Your part joins the crossbeam of a suction-cup frame to the spindle that turns it. The beam must come off with ordinary tools.

- Spindle side: a flat disc, with a centring nose of 39.9 mm diameter standing 6 mm out of it. Six M10 threads lie on a 100 mm circle, at 45, 90, 135, 225, 270 and 315° from the beam's direction.
- Beam side: a 50 mm square steel tube, centred on the spindle and joined for good.
- Two vacuum tubes come through the spindle's middle.
- M10 cap screws go in from the beam side; heads are 16 mm across.

The pane pulls down with 3.4 kN, 230 mm ahead of the disc, and the frame can stand at any angle. Rain and mud. 150 a year.

A round plate, 12 mm thick and 130 mm in diameter, is welded to the beam and screwed to the spindle. It is S355, laser-cut, and zinc plated together with the beam.

The diameter leaves 9.5 mm of steel outside the screw holes and lets the beam's side welds run about 120 mm. The screw holes are 11 mm; the centre hole of 40.3 mm fits over the spindle's nose and passes the tubes. At 45° a screw head clears the beam's side by 2.4 mm, so the weld there must stay small.

The pane and frame bend the joint with about 0.81 kN m. With the beam level, the top screw pulls 4.1 kN, 25 mm from the beam. On a strip 50 mm wide that is 85 MPa in 12 mm plate. With the beam upright four screws share the moment, at 5.7 kN each, light work for an M10.

The part in build123d (millimetres):

```python
"""Beam flange."""

from math import cos, radians, sin
from build123d import *

HUB_BEARING = (40, 68, 19)
FLANGE_D = 120
FLANGE_T = 12
FLANGE_PCD = 100
FLANGE_BOLTS = (45, 90, 135, 225, 270, 315)


def polar(radius, angle, about=(0, 0)):
    return about[0] + radius * cos(radians(angle)), about[1] + radius * sin(radians(angle))


def holes(diameter, *places):
    """Holes right through, along z or along the z of each place."""
    with Locations(*places):
        Cylinder(diameter / 2, 3000, mode=Mode.SUBTRACT)


FLANGE_HOLES = [polar(FLANGE_PCD / 2, angle) for angle in FLANGE_BOLTS]

with BuildPart() as flange:
    Cylinder(FLANGE_D / 2 + 5, FLANGE_T, align=(Align.CENTER, Align.CENTER, Align.MIN))
    holes(HUB_BEARING[0] + 0.3, (0, 0))
    holes(11, *FLANGE_HOLES)

result = flange.part
```
